An arched rail on the right of a pool cleaner carries one end of its lifting handle, 100 N; this is its visible outer shell. Coordinates are x forward and z up, in mm. The inner ASA shell meets it on a surface 144 − 0.018x + 0.057z from the middle plane. Their common outer and inner edges pass (6, 218)/(35, 208), (43, 313)/(59, 289), (138, 339)/(139, 304), (300, 326)/(295, 291), (363, 283)/(337, 265) and (393, 124)/(365, 124). Screws of 2.9 mm come from inside at (64, 306), (150, 321), (230, 315) and (300, 308), through 3.3 mm holes in seats 142.5 + 0.04z from the middle plane. The inner shell has 2.4 mm pins, 4 mm high, at (23, 240), (354, 246) and (371, 166). It lies in sun and pool water; 40,000 a year.

With the inner shell this piece forms a closed tube, which is stiffer than either half, while each half keeps an even 2.5 mm wall. This shell's seven posts could still show as sinks: at their roots they are 2.2 mm thick round the hole, 88 per cent of the wall, where about 60 is the usual limit. So a groove 0.8 mm deep and 1.5 mm wide runs round each root, on the inside. It leaves 1.7 mm of wall there, and brings the thickest spot of the root from about 2.9 mm down to 2.7, close to the wall's own 2.5. ASA suits the sun.

The shell is 14 mm deep. Its outer edge is well rounded, since hands and pool walls meet it; the inner side slopes by 5 mm over the whole depth.

Four posts reach past the joint to the inner shell's seats, so the screws pull plastic against plastic. Their pilots are blind, and no screw shows outside.

Three more posts end at the joint and take the pins. Only the one at (354, 246) has a round hole and locates the shell. The other two have slots that point at it, with 0.8 mm of play each way. The rear pin is 331 mm away, and a difference in shrinkage of 0.2 per cent is 0.7 mm there, which a second round hole wouldn't accept.

The screws need the same freedom. The one at (64, 306) is 296 mm from the round hole, so the same difference shifts its post by 0.6 mm, while a 2.9 mm screw has 0.2 mm of play each way in a round 3.3 mm hole. The inner shell's designer is therefore asked, before the shells are made, to turn its holes at (64, 306), (150, 321) and (230, 315) into slots 3.3 mm wide and 4.3 mm long that point at the round hole; they give 0.7 mm each way. The cups for these three screws' heads must also grow from 7 mm to 8, since a 5.6 mm head has only 0.55 mm each way at the floor of a 7 mm cup. At (300, 308) the shift is under 0.2 mm, and the hole stays round. The model below leaves out the inner shell.

The model, in build123d:

```python
"""Right rail."""

import functools
import math
from build123d import *

def tan(degrees):
    return math.tan(math.radians(degrees))


def polar(r, degrees, x=0, y=0):
    return x + r * math.cos(math.radians(degrees)), y + r * math.sin(math.radians(degrees))


WALL, DRAFT, RIB_DRAFT = 2.5, 1, 0.6
PILOT = 3.2
SMALL_PILOT = 2.3
SMALL_BOSS = 6
SIDE_Y, SIDE_TOE, SIDE_LEAN = 157, 0.018, 0.057  # the rail's side plane: its y at x = z = 0, its fall forward and its rise upward
RAIL = [(6, 217.8, 35, 208.2), (10, 248, 39, 243), (16, 282, 44, 270), (26, 300, 49, 281), (43, 313, 59, 289), (70, 325, 80, 296), (102, 334, 106, 301),
        (138, 339, 139, 304), (179, 338, 178, 303), (243, 331, 240, 296), (300, 326, 295, 291), (333, 320, 317, 288), (352, 307, 330, 280),
        (363, 283, 337, 265), (371, 245, 343, 238), (384, 175, 356, 170), (393, 124, 365, 124)]
RAIL_SPLIT, RAIL_CHAMFER, RAIL_INNER = 13, 5, (127, 0.04)  # the inner face's y at z = 0, and its change with z
RAIL_SCREWS, RAIL_PEGS = ((64, 306), (150, 321), (230, 315), (300, 308)), ((23, 240), (354, 246), (371, 166))
RAIL_PEG_PLAY = 0.8  # the middle peg locates the rail's shells; the other two have this play each way in slots that point at it
RAIL_CUP = 13
SINK_GROOVE = (1.5, 0.8)  # width and depth of the groove round each post's root, which keeps sinks off the outer face


def on(line, x):
    return line[0] + line[1] * x


def box(x0, x1, y0, y1, r=0):
    """The corners of a rectangle, rounded by r."""
    return [(x0, y0, r), (x1, y0, r), (x1, y1, r), (x0, y1, r)]


def centred(x, y, length, width, r=0):
    return box(x - length / 2, x + length / 2, y - width / 2, y + width / 2, r)


def rounded(corners, z=0, grow=0):
    """Corners (x, y[, radius]) moved outward by grow, at height z: for each, a point, or an arc's start, middle, end and centre."""
    points = [Vector(c[0], c[1], z) for c in corners]
    turn = math.copysign(1, sum(a.X * b.Y - a.Y * b.X for a, b in zip(points, points[1:] + points[:1])))
    marks = []
    for k, (p, corner) in enumerate(zip(points, corners)):
        u, v = (p - points[k - 1]).normalized(), (points[(k + 1) % len(points)] - p).normalized()
        m, n = (Vector(w.Y, -w.X) * turn for w in (u, v))
        mitre, convex = (m + n) / (1 + m.dot(n)), math.copysign(1, u.cross(v).Z * turn)
        p = p + mitre * grow
        if len(corner) < 3 or not corner[2]:
            marks.append([p])
            continue
        r = max(corner[2] + convex * grow, 0.3) * convex
        centre = p - mitre * r
        marks.append([centre + m * r, centre + mitre.normalized() * r, centre + n * r, centre])
    return marks


def outline(corners, z=0, grow=0, move=lambda p: p):
    marks = [[move(p) for p in mark[:3]] for mark in rounded(corners, z, grow)]
    edges = []
    for a, b in zip(marks, marks[1:] + marks[:1]):
        edges += [Edge.make_three_point_arc(*a)] if len(a) > 1 else []
        edges.append(Edge.make_line(a[-1], b[0]))
    return Wire(edges)


def between(low, z0, high, z1, grow0=0, grow1=0, at=Plane.XY):
    """The solid between two outlines with like corners: planes, cones and ruled faces."""
    lows, highs = rounded(low, z0, grow0), rounded(high, z1, grow1)
    faces = [Face(outline(low, z0, grow0)), Face(outline(high, z1, grow1))]
    for a, b, c, d in zip(lows, highs, lows[1:] + lows[:1], highs[1:] + highs[:1]):
        if len(a) > 1 and math.hypot(a[3].X - b[3].X, a[3].Y - b[3].Y) < 1e-7:
            u, v = a[0] - a[3], a[1] - a[3]
            faces.append(Face.revolve(Edge.make_line(a[0], b[0]), 2 * u.get_angle(v), Axis(a[3], (0, 0, u.cross(v).Z))))
        elif len(a) > 1:
            faces.append(Face.make_surface_from_curves(*(Edge.make_three_point_arc(*m[:3]) for m in (a, b))))
        p, q, r, s = a[:3][-1], c[0], d[0], b[:3][-1]
        flat = abs((q - p).normalized().cross((r - s).normalized()).Z) < 1e-9
        faces.append(Face(Wire.make_polygon([p, q, r, s])) if flat else Face.make_surface_from_curves(Edge.make_line(p, q), Edge.make_line(s, r)))
    return Solid(Shell(faces)).transform_shape(at.reverse_transform)


def prism(corners, z0, z1, draft=DRAFT, grow=0, at=Plane.XY):
    """An outline raised from z0 to z1; it shrinks on the way by its draft."""
    return between(corners, z0, corners, z1, grow, grow - abs(z1 - z0) * tan(draft), at)


def along_y(corners, y0=-400, y1=400, draft=0, grow=0):
    """The same for an outline of (x, z)."""
    return prism(corners, -y0, -y1, draft, grow, Plane.XZ)


def turned(profile, x=0, y=0, at=Plane.XY, angle=360, start=0):
    """A profile of (radius, z[, corner radius]) revolved about the upright through x, y."""
    face = Face(outline(profile)).rotate(Axis.X, 90).rotate(Axis.Z, start)
    return Solid.revolve(face, angle, Axis.Z).transform_shape(Plane(at.location * Pos(x, y)).reverse_transform)


def peg(x, y, z0, z1, d, draft=RIB_DRAFT, at=Plane.XY):
    """A round boss or hole from z0, where it is d across, to z1."""
    return turned([(0, z0), (d / 2, z0), (d / 2 - abs(z1 - z0) * tan(draft), z1), (0, z1)], x, y, at)


def peg_y(x, z, y0, y1, d, draft=RIB_DRAFT):
    return peg(x, z, -y0, -y1, d, draft, Plane.XZ)


def pilot(x, y, mouth, end, d=PILOT, at=Plane.XY):
    """A screw's pilot hole with its lead-in."""
    way = math.copysign(1, end - mouth)
    return turned([(0, mouth - way), (d / 2 + 0.4, mouth - way), (d / 2 + 0.4, mouth), (d / 2 + 0.03, mouth + way * 0.6),
                   (d / 2 + 0.03 - abs(end - mouth) * tan(RIB_DRAFT), end), (0, end)], x, y, at)


def pilot_y(x, z, mouth, end, d=PILOT):
    return pilot(x, z, -mouth, -end, d, Plane.XZ)


def smooth(rows, parts):
    """Rows on a smooth curve through the given ones, at steps of about parts in their first two numbers."""
    steps = [math.dist(a[:2], b[:2]) for a, b in zip(rows, rows[1:])]
    rates = [[(v - u) / h for u, v in zip(a, b)] for a, b, h in zip(rows, rows[1:], steps)]
    slopes = [rates[0], *([(p * j + q * i) / (i + j) for p, q in zip(a, b)] for a, b, i, j in zip(rates, rates[1:], steps, steps[1:])), rates[-1]]
    out, count = [], round(sum(steps) / parts)
    for i in range(count + 1):
        s, k = i * sum(steps) / count, 0
        while k < len(steps) - 1 and s > steps[k]:
            s, k = s - steps[k], k + 1
        t, h = s / steps[k], steps[k]
        out.append([(1 + 2 * t) * (1 - t) ** 2 * a + t * (1 - t) ** 2 * h * p + t * t * (3 - 2 * t) * b + t * t * (t - 1) * h * q
                    for a, b, p, q in zip(rows[k], rows[k + 1], slopes[k], slopes[k + 1])])
    return out


def side_y(x, z):
    return SIDE_Y - SIDE_TOE * x + SIDE_LEAN * z


@functools.cache
def rail_rows():
    return [(Vector(a, 0, b), Vector(c, 0, d)) for a, b, c, d in smooth(RAIL, 13)]


def rail_inner_y(z):
    return on(RAIL_INNER, z)


@functools.cache
def rail_loft(half, outer, inner=None):
    """The outer (half = 1) or inner shell of the rail between two depths, or the solid under one depth, which runs past the split."""
    sections = []
    for a, b in rail_rows():
        width, way = (b - a).length, (b - a).normalized()

        def place(p):
            spot = a + way * p.X
            return Vector(spot.X, side_y(spot.X, spot.Z) - RAIL_SPLIT + half * p.Y, spot.Z)

        depth = lambda p: side_y(p.X, p.Z) - RAIL_SPLIT - rail_inner_y(p.Z)
        high = RAIL_SPLIT + 1

        def arch(w, foot):
            if half > 0:
                return [(w + 0.07 * foot, foot), (0.7 + w, high - 4.5 - 0.72 * w, 9 - w), (10.5 + 0.2 * w, high - 0.9 - w),
                        (width - RAIL_CHAMFER - 0.7 * w, high - w, 0.8 * w), (width - 1.06 * w - 0.36 * foot, foot)]
            return [(w + 0.05 * foot, foot), (w + 0.8, depth(a) - w, 5.5 - w), (width - w - 0.8, depth(b) - w, 5.5 - w), (width - w - 0.05 * foot, foot)]

        sections.append(outline(arch(outer, -3) if inner is None else arch(outer, 0) + arch(inner, 0)[::-1], move=place))
    return Solid.make_loft(sections)


def peg_slot(x, z, width, r):
    """The outline of a far peg's slot, or of its post."""
    way = math.degrees(math.atan2(RAIL_PEGS[1][1] - z, RAIL_PEGS[1][0] - x))
    return [(*polar(v, way + 90, *polar(u, way, x, z)), r) for u, v, _ in centred(0, 0, width + 2 * RAIL_PEG_PLAY, width)]


@functools.cache
def make_left_rail():
    rear, middle, front = ((x, z, side_y(x, z) - RAIL_SPLIT) for x, z in RAIL_PEGS)
    posts = [*((x, z, rail_inner_y(z) + RAIL_CUP + WALL) for x, z in RAIL_SCREWS), middle]
    wide, deep = SINK_GROOVE
    pits = [peg_y(x, z, side_y(x, z) - 6, side_y(x, z) + 2, SMALL_BOSS + 0.6 + 2 * wide) for x, z, _ in posts]
    pits += [along_y(peg_slot(x, z, SMALL_BOSS + 0.6, 3), side_y(x, z) - 6, side_y(x, z) + 2, RIB_DRAFT, wide) for x, z, _ in (rear, front)]
    with BuildPart() as rail:
        add(rail_loft(1, 0, WALL))
        add([pit & rail_loft(1, WALL - deep) for pit in pits], mode=Mode.SUBTRACT)  # each post fills its pit but for the groove
        add([peg_y(x, z, side_y(x, z) - 0.5, end, SMALL_BOSS + 0.6) for x, z, end in posts])
        add([pilot_y(x, z, end, side_y(x, z) - 1.8, SMALL_PILOT + 0.1) for x, z, end in posts], mode=Mode.SUBTRACT)
        for x, z, end in (rear, front):
            slot = peg_slot(x, z, SMALL_PILOT + 0.2, 0.8)
            add(along_y(peg_slot(x, z, SMALL_BOSS + 0.6, 3), side_y(x, z) - 0.5, end, RIB_DRAFT))
            add([along_y(slot, end, side_y(x, z) - 1.8, RIB_DRAFT), along_y(slot, end - 0.2, end + 0.7, 35, 0.5)], mode=Mode.SUBTRACT)  # and its lead-in
    return rail.part


left = make_left_rail()

with BuildPart() as right:
    add(left)
    mirror(about=Plane.XZ, mode=Mode.REPLACE)

result = right.part
```
